This arm carries one rotor of a folding quadcopter. Datum: pivot axis at the arm's top face; x outward, y forward when open, z up, mm.

It turns 111° on a 5.85 post, 3.2 high, rising from z −8.7, and in a 6.15 ring above z −1.8. Within x 15 the body leaves only that height; flanks at y ±5 meet its stops. A sprung 1.2 mm nose seats 4.65 from the axis, at 164.5° open and −84.5° folded.

The motor, 8 × 16, lies at z −6.3, face x 62.3, with a 4.1 pinion from x 63.8 to 67. The rotor axis is x 74.5, with 4 × 2 bushes from z −7.4 and −1.8, a 20.1 gear below and a 4.6 hub stem from z 0.3. Two 0.8 leads leave through the pivot.

A cover, 1 thick, closes it from below: at z −7.7 from x 5.4 to 15.5, then sloping to z −11.5 at x 19.7 and level from there. It has holes at (62.2, ±7.2), (31, 0), two outer hooks, y ±3.6, and a rubber pad at x 55.5 that presses the motor up. A guard clips around the outer end.

Loads: 16 N sideways at the rotor, 8 N upward at x 78.5. Yearly: 300,000.

Motor and gear have to go in from below, so the arm is a channel open underneath, moulded in ABS with 0.92 mm walls. The beam is 12 mm wide and steps down to a 10 mm root that fits the body's gap.

The root has a 6 mm eye for the post and a hollow 6 mm journal for the ring; the leads pass through its 3.4 mm bore. Two V notches take the spring's nose. Ribs inside the root stiffen it, since it carries 16 × 74.5 = 1,190 N mm sideways and 8 × 78.5 = 630 N mm upward.

Two cradle ribs grip the motor 0.04 mm tight, with a bulkhead behind it and six 3 mm vents above. In the pod a tube holds both bushes by six crush ribs each, which flatten instead of stretching the tube.

The pod is 24.6 mm across and set back on its outer side for the guard. Two windows there take the cover's hooks.

CAD program (FreeCAD, mm):

```python
"""Front right arm."""

import math
import FreeCAD as App
import Part
from FreeCAD import Vector

WALL, PLATE, RIB = 0.92, 1, 1.1  # the shells' wall is just over the least that ABS fills; flat covers are thicker
DRAFT = 1.0
LEAN = 0.6  # draft of ribs and bores
PRESS = 0.04
BUSH_PRESS = 0.08
PLAY, SLIP, SNUG = 0.2, 0.1, 0.05  # clearance of what moves, of what is only put in, and of what locates
LEAD_IN = 0.3
PILOT_D = 1.1
BOSS_D = 3.4
PILOT_DEPTH = 4.6
ARM_LENGTH = 74.5  # pivot to rotor
FOLD = 111  # the pods then lie beside the body
SPREAD = -28.5  # the open left arm's angle from the craft's crosswise line; minus is forward
ARM_WIDTH, ARM_HEIGHT = 12, 12.5
ARM_RIM = PLATE - ARM_HEIGHT
ROOT_WIDTH, ROOT_TOP, ROOT_BOTTOM, ROOT_END = 10, -2, -8.7, 5.2
UNDER_RAMP = (15.5, 19.7)
TOP_STEP = (19.5, 2)  # its place, and its skew to each side
STEP_RUN = 2
JOURNAL_D, JOURNAL_BORE, JOURNAL_HEIGHT, EYE_D = 6, 3.6, 2.2, 6
LEAD_GAP = 2.4
ROOT_RIB_END = 24
LEAD_D, LEAD_GRIP, LEAD_SLOT = 0.8, (39, 2.9, -6.2), 0.6  # each motor lead is pushed into a slot narrower than its jacket
VENT_D, VENT_PITCH, VENT_MIDDLE = 3, 5.2, 55.4
POD_D, POD_TOP, CAP_D, CAP_TOP, STEM_WELL_D = 24.6, 0.6, 18, 2.8, 6.2
GUARD_SEAT_D, GUARD_SEAT_Z, GUARD_SECTOR, GUARD_RIB_ANGLE = 21.8, -6.5, 75, 32
POD_LEDGE_Z, POD_SHOULDER_D = -0.2, 21.4  # the ledge on the pod's wall, and the shoulder that stands on it
LUG_X, LUG_Y, LUG_D, LUG_FOOT_D, LUG_TOP = 62.2, 7.2, 3.2, 4.8, -3
ROOT_SCREW_X = 31
COVER_SCREW_Z = -11.25
CLIP_Y, CLIP_WIDTH, CLIP_WINDOW = 3.6, 2.8, 3  # the cover hooks into two windows of the pod
CLIP_BAR = 1
MOTOR_D = 8
MOTOR_LENGTH = 16
MOTOR_FACE, MOTOR_Z = 62.3, -6.3
PINION_TIP_D = 4.1
CROWN_INNER = 8.9
SHAFT_D = 1.5
BUSH_D = 4
BUSH_LENGTH = 2
BUSH_Z = (-7.4, -1.8)
TUBE_D, CRUSH_RIBS, CRUSH_RIB = 6.8, 6, 0.25
NOSE_D = 1.2
NOSE_ANGLE = 167
NOTCH_X = 4.65
NOTCH_ANGLE = 75
LEAF_X = 5.75

ORIGIN, UP = Vector(0, 0, 0), Vector(0, 0, 1)
ROTOR = (ARM_LENGTH, 0)
TO_ROTOR = Vector(ARM_LENGTH, 0, 0)


def polar(radius, angle):
    return radius * math.cos(math.radians(angle)), radius * math.sin(math.radians(angle))


def slope(height, angle=DRAFT):
    return abs(height) * math.tan(math.radians(angle))


def figure(points, inset=0.0):
    """The corners of a polygon, drawn in by inset."""
    if sum(a[0] * b[1] - a[1] * b[0] for a, b in zip(points, [*points[1:], points[0]])) < 0:
        points = points[::-1]
    corners = []
    for i, (x, y) in enumerate(points):
        before, after = points[i - 1], points[(i + 1) % len(points)]
        u = Vector(before[1] - y, x - before[0], 0).normalize()
        v = Vector(y - after[1], after[0] - x, 0).normalize()
        shift = (u + v) * (inset / (1 + u.dot(v)))
        corners.append((x + shift.x, y + shift.y))
    return corners


def face(points):
    return Part.Face(Part.makePolygon([*points, points[0]]))


def frustum(low, high):
    """The solid between two polygons with parallel sides."""
    faces = [face(low), face(high)]
    for i in range(len(low)):
        faces.append(face([low[i - 1], low[i], high[i], high[i - 1]]))
    return Part.makeSolid(Part.makeShell(faces))


def span(x0, x1, y0, y1):
    return [(x0, y0), (x1, y0), (x1, y1), (x0, y1)]


def oblong(size, centre=(0, 0)):
    (x, y), (dx, dy) = centre, size
    return span(x - dx / 2, x + dx / 2, y - dy / 2, y + dy / 2)


def drafted(points, z0, z1, angle=DRAFT):
    """The polygon extruded from z0, where it has its size, to z1, narrowing by the draft angle."""
    low = [Vector(x, y, z0) for x, y in figure(points)]
    high = [Vector(x, y, z1) for x, y in figure(points, slope(z1 - z0, angle))]
    return frustum(low, high)


def disc(d, z0, z1, angle=DRAFT, centre=(0, 0)):
    """A round peg from z0, where it has its size, to z1, narrowing by the draft angle."""
    base, way, height = Vector(*centre, z0), Vector(0, 0, math.copysign(1, z1 - z0)), abs(z1 - z0)
    if angle:
        return Part.makeCone(d / 2, d / 2 - slope(height, angle), height, base, way)
    return Part.makeCylinder(d / 2, height, base, way)


def turned(profile):
    """The points (r, z) revolved about z."""
    return face([Vector(r, 0, z) for r, z in profile]).revolve(ORIGIN, UP, 360)


def stub(d, start, end, lead_in=LEAD_IN):
    """A drafted spigot along z from start, with a lead-in at its end."""
    knee = end - math.copysign(lead_in, end - start)
    neck = d / 2 - slope(knee - start, LEAN)
    return turned([(0, start), (d / 2, start), (neck, knee), (neck - lead_in, end), (0, end)])


def arm_plan(start, inset=0.0):
    """Root and beam from above, cut off at start."""
    x1, x2 = UNDER_RAMP
    root, beam = ROOT_WIDTH / 2 - inset, ARM_WIDTH / 2 - inset
    side = [(start, root), (x1, root), (x2, beam), (MOTOR_FACE + 0.1 if inset else ARM_LENGTH, beam)]
    return [*side, *((x, -y) for x, y in reversed(side))]


def arm_beam():
    """Root and beam; the root ends round about the pivot."""
    beam = drafted(arm_plan(-1), ARM_RIM, 0)
    beam = beam.common(Part.makeBox(ARM_LENGTH, 2 * ARM_WIDTH, ARM_HEIGHT, Vector(0, -ARM_WIDTH, ARM_RIM)))
    root = ROOT_WIDTH / 2
    round_end = Part.makeCone(root, root - slope(ARM_RIM), -ARM_RIM, Vector(0, 0, ARM_RIM), UP, 180)
    return beam.fuse(round_end.rotated(ORIGIN, UP, 90))


def above_step(drop=0.0):
    """All that lies over the low root and its slanted step."""
    x, skew = TOP_STEP
    x += drop / 2
    sections = []
    for y in (-ARM_WIDTH, ARM_WIDTH):
        top = x + skew * y / (ARM_WIDTH / 2)
        sections.append([
            Vector(-10, y, ROOT_TOP - drop),
            Vector(top - STEP_RUN, y, ROOT_TOP - drop),
            Vector(top + STEP_RUN, y, -ROOT_TOP - drop),
            Vector(-10, y, -ROOT_TOP - drop),
        ])
    return frustum(*sections)


def below_arm(reach=20):
    x1, x2 = UNDER_RAMP
    far = ARM_LENGTH + reach + POD_D
    edge = [(-reach, ROOT_BOTTOM), (ROOT_END, ROOT_BOTTOM), (ROOT_END + 0.1, ROOT_BOTTOM + PLATE),
            (x1, ROOT_BOTTOM + PLATE), (x2, ARM_RIM), (far, ARM_RIM), (far, -80), (-reach, -80)]
    return face([Vector(x, -2 * reach, z) for x, z in edge]).extrude(Vector(0, 4 * reach, 0))


def pod_wall(d, seat_d, sector, z0, z1):
    """The pod's round, set back on its outer side where the guard clips on."""
    outer_side = drafted([(0, 0), *(polar(POD_D, a) for a in (-sector, 0, sector))], z0, z1, -DRAFT)
    return disc(d, z0, z1).cut(outer_side).fuse(disc(seat_d, z0, z1)).translated(TO_ROTOR)


def arm_room():
    """The hollow of beam and pod, open below."""
    beam = drafted(arm_plan(ROOT_END - 0.6, WALL), ARM_RIM, -WALL).cut(above_step(WALL))
    return beam.multiFuse([
        disc(POD_D - 2 * WALL, ARM_RIM, GUARD_SEAT_Z - WALL, DRAFT, ROTOR),
        pod_wall(POD_D - 2 * WALL - 0.3, GUARD_SEAT_D - 2 * WALL, GUARD_SECTOR + 6, GUARD_SEAT_Z - WALL, POD_LEDGE_Z - WALL),
        disc(POD_SHOULDER_D - 2 * WALL, POD_LEDGE_Z - WALL, POD_TOP - WALL - 0.1, 10, ROTOR),
        disc(CAP_D - 2 * WALL - 0.4, POD_TOP - WALL - 0.1, CAP_TOP - WALL, 10, ROTOR),
    ]).removeSplitter()


def motor_ribs():
    """Where the cradle ribs stand: clear of the vent holes."""
    return VENT_MIDDLE - 1.5 * VENT_PITCH, VENT_MIDDLE + VENT_PITCH / 2


def slot_from_below(x, width, top, length=3):
    """A notch across a rib, open below."""
    flare = slope(top - ARM_RIM, 2)
    profile = [(-width / 2, top), (width / 2, top), (width / 2 + flare, ARM_RIM), (-width / 2 - flare, ARM_RIM)]
    return face([Vector(x - length / 2, y, z) for y, z in profile]).extrude(Vector(length, 0, 0))


LUGS = [(LUG_X, LUG_Y), (LUG_X, -LUG_Y)]


def lug_notches():
    """Room for two of the cover's three sunk screw seats"""
    return [disc(LUG_FOOT_D + SLIP, ARM_RIM, COVER_SCREW_Z + WALL, 0, lug) for lug in LUGS]


def clip_windows():
    """Two strips that run out through the pod's far side"""
    width = CLIP_WIDTH + PLAY
    return [Part.makeBox(POD_D, width, CLIP_WINDOW, Vector(ARM_LENGTH + CROWN_INNER, side * CLIP_Y - width / 2, ARM_RIM + CLIP_BAR))
            for side in (1, -1)]


def notch_plan():
    """A detent notch on +x: a V with a flat floor, whose two flanks carry the nose"""
    half = math.radians(NOTCH_ANGLE / 2)
    apex = NOTCH_X - NOSE_D / 2 / math.sin(half)
    side = [(x, (x - apex) * math.tan(half)) for x in (NOTCH_X - NOSE_D / 2 - SLIP, LEAF_X)]
    return [*side, *((x, -y) for x, y in reversed(side))]


def crush_ribs(start, end):
    """A bush slips into its seat and flattens these ribs, so the tube itself is hardly stretched"""
    crest, back, knee = (BUSH_D - BUSH_PRESS) / 2, BUSH_D / 2 + PLAY, end - math.copysign(LEAD_IN, end - start)
    ring = turned([(crest, start), (back, start), (back, end), (BUSH_D / 2 + SLIP, end), (crest, knee)])
    bar = Part.makeBox(1, CRUSH_RIB, abs(end - start), Vector(crest - 0.5, -CRUSH_RIB / 2, min(start, end)))
    return [bar.rotated(ORIGIN, UP, i * 360 / CRUSH_RIBS).common(ring).translated(TO_ROTOR) for i in range(CRUSH_RIBS)]


def motor_cradle():
    """Motor cradle, lead grip and root ribs, not yet trimmed to the arm's hollow."""
    grip_x, grip_y, grip_z = LEAD_GRIP
    back = MOTOR_FACE - MOTOR_LENGTH - 0.1
    motor = Part.makeCylinder((MOTOR_D - PRESS) / 2, MOTOR_FACE - back + 2, Vector(back - 2, 0, MOTOR_Z), Vector(1, 0, 0))
    ribs = [drafted(oblong((RIB, ARM_WIDTH), (x, 0)), -WALL, MOTOR_Z, LEAN).cut(motor) for x in motor_ribs()]
    ribs.append(drafted(span(back - RIB, back, -1.5, 1.5), -WALL, MOTOR_Z + 1.5, LEAN))
    grip = drafted(oblong((RIB, ARM_WIDTH), (grip_x, 0)), -WALL, grip_z - LEAD_D, LEAN)
    for y in (grip_y, -grip_y):
        grip = grip.cut(Part.makeBox(2 * RIB, LEAD_SLOT, 1.5 * LEAD_D, Vector(grip_x - RIB, y - LEAD_SLOT / 2, grip_z - LEAD_D)))
    ribs.append(grip)
    for side in (1, -1):
        ribs.append(drafted(span(ROOT_END - 1, ROOT_RIB_END, side * LEAD_GAP / 2, side * LEAD_GAP), -WALL, ROOT_BOTTOM + PLATE, LEAN))
    return ribs


def arm():
    """The front arm of the craft's left side, with root, motor cradle and gear pod."""
    tube_end = BUSH_Z[0] + PLAY
    room = arm_room()

    # Beam with its stepped root
    part = arm_beam().cut(above_step())
    solids = [stub(JOURNAL_D, ROOT_TOP, ROOT_TOP + JOURNAL_HEIGHT)]

    # Pod: skirt, guard seat with two ribs, bevelled shoulder, cap
    solids.append(disc(POD_D, ARM_RIM, GUARD_SEAT_Z, DRAFT, ROTOR))
    solids.append(pod_wall(POD_D - 2 * slope(GUARD_SEAT_Z - ARM_RIM), GUARD_SEAT_D, GUARD_SECTOR, GUARD_SEAT_Z, POD_LEDGE_Z))
    seat, cap = POD_SHOULDER_D / 2, CAP_D / 2
    solids.append(turned([(0, -1), (seat, -1), (seat, 0), (seat - 0.5, POD_TOP), (cap, POD_TOP), (cap - 0.3, CAP_TOP - 0.5),
                          (cap - 0.8, CAP_TOP), (0, CAP_TOP)]).translated(TO_ROTOR))
    guard_rib = drafted(oblong((1.6, 2.2), (seat + 0.2, 0)), GUARD_SEAT_Z, -1.5)
    for angle in (-GUARD_RIB_ANGLE, GUARD_RIB_ANGLE):
        solids.append(guard_rib.rotated(ORIGIN, UP, angle).translated(TO_ROTOR))
    for lug in LUGS:
        solids.append(disc(LUG_FOOT_D, ARM_RIM, ARM_RIM + 3.5, DRAFT, lug))
        solids.append(disc(LUG_D, ARM_RIM, LUG_TOP, DRAFT, lug))
    part = part.multiFuse(solids).removeSplitter()
    for tool in [below_arm(), room, *lug_notches(), *clip_windows()]:
        part = part.cut(tool)

    # Cradle, lead grip, root ribs, screw boss and bearing tube
    solids = [rib.common(room) for rib in motor_cradle()]
    solids.append(disc(BOSS_D, -WALL, COVER_SCREW_Z + WALL, LEAN, (ROOT_SCREW_X, 0)))
    well = STEM_WELL_D / 2
    solids.append(turned([(0, CAP_TOP - WALL), (well + WALL + 0.1, CAP_TOP - WALL), (well + WALL, -0.6), (TUBE_D / 2, -1.4),
                          (TUBE_D / 2 - 0.1, tube_end), (0, tube_end)]).translated(TO_ROTOR))
    part = part.multiFuse(solids).removeSplitter()
    seat, land = (BUSH_D + SLIP) / 2, SHAFT_D
    part = part.cut(turned([(0, CAP_TOP), (well, CAP_TOP), (well - 0.1, 0), (seat + 0.2, 0), (seat, -0.2), (seat, BUSH_Z[1]),
                            (land, BUSH_Z[1]), (land, BUSH_Z[0] + BUSH_LENGTH), (seat, BUSH_Z[0] + BUSH_LENGTH),
                            (seat, tube_end + 0.2), (seat + 0.2, tube_end), (0, tube_end)]).translated(TO_ROTOR))
    part = part.multiFuse([*crush_ribs(BUSH_Z[1], -SLIP), *crush_ribs(BUSH_Z[0] + BUSH_LENGTH, tube_end + SLIP)])
    tools = [slot_from_below(MOTOR_FACE + 1.2, PINION_TIP_D + 0.8, MOTOR_Z + PINION_TIP_D / 2 + 0.5)]

    # Pivot: eye, hollow journal, way for the leads, two detent notches
    tools.append(disc(EYE_D, ROOT_BOTTOM, ROOT_TOP - WALL - 0.1))
    tools.append(disc(JOURNAL_BORE, ROOT_BOTTOM, ROOT_TOP + JOURNAL_HEIGHT, LEAN))
    tools.append(slot_from_below(EYE_D / 2 + 0.6, LEAD_GAP, ROOT_TOP - WALL - 0.1))
    notch = drafted(notch_plan(), ROOT_TOP, ROOT_BOTTOM, LEAN)
    for turn in (0, FOLD):
        tools.append(notch.rotated(ORIGIN, UP, NOSE_ANGLE - SPREAD - turn))

    # Screw pilots and the six cooling holes over the motor
    for lug in LUGS:
        tools.append(disc(PILOT_D, COVER_SCREW_Z, COVER_SCREW_Z + WALL + PILOT_DEPTH, 0, lug))
    tools.append(disc(PILOT_D + SNUG, COVER_SCREW_Z + WALL, -WALL - 1.5, LEAN, (ROOT_SCREW_X, 0)))
    for i in (-1, 0, 1):
        for side in (-1, 1):
            tools.append(disc(VENT_D, 0, -WALL, 0, (VENT_MIDDLE + i * VENT_PITCH, side * VENT_PITCH / 2)))
    for tool in tools:
        part = part.cut(tool)
    return part.removeSplitter()


piece = arm()

result = piece.mirror(ORIGIN, Vector(0, 1, 0))
Part.show(result)
```
